- Closes a row of four free rollers from the outside and traps their pins. A robot has six; 6,000 a year.
- Datum: plane of the pins, on the axle. The wheel's outer face is at 6.8 mm.
- Pins 2 mm thick and 24 mm long lie tangent at 17.5 mm radius, every 90 degrees, half sunk in this part.
- The rollers on them are barrels, 13 mm across and 19.3 mm long, that reach the wheel's 24 mm radius.
- The mating half has 2.2 mm screw holes at 18.1 mm radius, midway between rollers, with M2 nuts seated 1.6 mm behind the datum plane.
- A metal spigot of 11.85 mm passes through the centre. A 13.55 mm metal rim seats 1.5 mm below the outer face.
- The mating half takes the drive torque. This one shares 41 N from a roller.
- Only the rollers may touch the floor.

This half only clamps and centres, so its bore is a plain 12 mm round and it fits in any of four positions. It is moulded in PA6 and parted on the pin plane, where half-round seats take the pins. The pins also dowel the two halves together.

A recess of 13.7 x 1.5 mm receives the metal rim. Round it, a boss of 9.2 mm radius brings the face up to 6.8 mm.

The four spokes end at 23 mm radius, 1 mm inside the rollers' circle, so they stay off a flat floor. Their ends are rounded to 5.5 mm.

M2 x 8 screws seat 3.9 mm above the pin plane in 4.2 mm counterbores. With the nut 1.6 mm behind it, they clamp 5.5 mm of nylon and still pass right through the nut. Coring 4 mm deep leaves walls of about 2 mm at the spokes' roots, to limit sink marks.

CAD program (CadQuery, mm):

```python
"""Wheel cover. Outer half of a row, right in all four positions. Its recess takes the metal rim."""

import math
import cadquery as cq

WHEEL_R, WHEEL_W = 24, 25.1
ROW_PITCH = 11.5  # leaves 0.6 between the two rows' rollers
SPOKES = 4
STAGGER = 180 / SPOKES
BASE_H = ROW_PITCH / 2
COVER_H = WHEEL_W / 2 - BASE_H
BODY_R, TIP_R, SPOKE_EDGE_R = 23, 5.5, 0.5
BOSS_R, BOSS_H, BOSS_FLARE, FACE_SLOPE = 9.2, 1.2, 0.6, 6
SCOOP_R = 15
BORE_D, RECESS_D, RECESS_H = 12, 13.7, 1.5
COVER_BORE_L = COVER_H - RECESS_H
POCKET_AT, POCKET_R, POCKET_W, POCKET_CORNER_R = 10, 25, 19.6, 2.5
DRAFT = 1
SCREW_AT, SCREW_HOLE, HEAD_HOLE, HEAD_SEAT = 18.1, 2.2, 4.2, 3.9
CORING_WALL = 2.1
CORING_R = 0.7
CORING_FLOOR_R = 0.55
COVER_CORING = 4
ROLLER_D = 13
ROLLER_AT = WHEEL_R - ROLLER_D / 2
PIN_D = 2
PIN_L = 24
PIN_END_PLAY = 0.3
EDGE = 0.3


def polar(r, angle):
    return r * math.cos(math.radians(angle)), r * math.sin(math.radians(angle))


def roller_pockets():
    """The four roller pockets, whose floors follow the barrels."""
    outline = (
        cq.Sketch()
        .push([(POCKET_AT + POCKET_R, 0)])
        .circle(POCKET_R)
        .reset()
        .push([(WHEEL_R / 2, 0)])
        .rect(WHEEL_R, POCKET_W, mode="i")
        .reset()
        .vertices("<X")
        .fillet(POCKET_CORNER_R)
    )
    pocket = cq.Workplane().placeSketch(outline).extrude(COVER_H + 1, taper=-DRAFT).val()
    return cq.Workplane().polarArray(0, STAGGER, 360, SPOKES).eachpoint(lambda loc: pocket.moved(loc))


def split_face_hollows(coring_depth, screw_depth):
    """What opens onto the split face: coring of the spokes' roots, screw holes, and seats for the pins, which dowel the two halves together."""
    outline = (
        cq.Sketch()
        .circle(SCOOP_R)
        .circle(BORE_D / 2 + CORING_WALL, mode="s")
        .push([polar(POCKET_AT + POCKET_R, STAGGER + i * 360 / SPOKES) for i in range(SPOKES)])
        .circle(POCKET_R + CORING_WALL, mode="s")
        .reset()
        .clean()
        .vertices()
        .fillet(CORING_R)
    )
    coring = (
        cq.Workplane()
        .placeSketch(outline)
        .extrude(coring_depth, taper=DRAFT)
        .faces(">Z")
        .edges("%CIRCLE")
        .fillet(CORING_FLOOR_R)
    )
    screws = cq.Workplane().polarArray(SCREW_AT, 0, 360, SPOKES).circle(SCREW_HOLE / 2).extrude(screw_depth)
    pin = cq.Workplane("XZ").circle(PIN_D / 2).extrude(PIN_L / 2 + PIN_END_PLAY, both=True).val()
    pins = cq.Workplane().polarArray(ROLLER_AT, STAGGER, 360, SPOKES).eachpoint(lambda loc: pin.moved(loc))
    return coring.union(screws).union(pins)


def cover_outside():
    tip_x = BODY_R - TIP_R
    dx, shoulder_z = polar(TIP_R, 90 - FACE_SLOPE)
    shoulder_x = tip_x + dx
    mid_x, mid_z = polar(TIP_R, (90 - FACE_SLOPE) / 2)
    crown = shoulder_z + (shoulder_x - RECESS_D / 2) * math.tan(math.radians(FACE_SLOPE))
    body = (
        cq.Workplane("XZ")
        .moveTo(BODY_R, 0)
        .lineTo(0, 0)
        .lineTo(0, crown)
        .lineTo(RECESS_D / 2, crown)
        .lineTo(shoulder_x, shoulder_z)
        .threePointArc((tip_x + mid_x, mid_z), (BODY_R, 0))
        .close()
        .revolve(360, (0, 0, 0), (0, 1, 0))
        .cut(roller_pockets())
    )
    body = body.edges().filter(lambda e: e.geomType() not in ("LINE", "CIRCLE")).fillet(SPOKE_EDGE_R)

    boss = cq.Solid.makeCone(BOSS_R + BOSS_FLARE, BOSS_R, BOSS_H, pnt=cq.Vector(0, 0, COVER_H - BOSS_H))
    recess = cq.Workplane("XY", origin=(0, 0, COVER_H)).circle(RECESS_D / 2).extrude(-RECESS_H)
    heads = (
        cq.Workplane("XY", origin=(0, 0, HEAD_SEAT))
        .polarArray(SCREW_AT, 0, 360, SPOKES)
        .circle(HEAD_HOLE / 2)
        .extrude(COVER_H)
    )
    return (
        body.union(cq.Workplane(obj=boss))
        .cut(recess)
        .faces(">Z")
        .edges(cq.selectors.RadiusNthSelector(0))
        .chamfer(EDGE)
        .cut(heads)
    )


bore = cq.Solid.makeCone(BORE_D / 2 + COVER_BORE_L * math.tan(math.radians(DRAFT / 2)), BORE_D / 2, COVER_BORE_L)

result = cover_outside().cut(split_face_hollows(COVER_CORING, HEAD_SEAT)).cut(cq.Workplane(obj=bore))
```
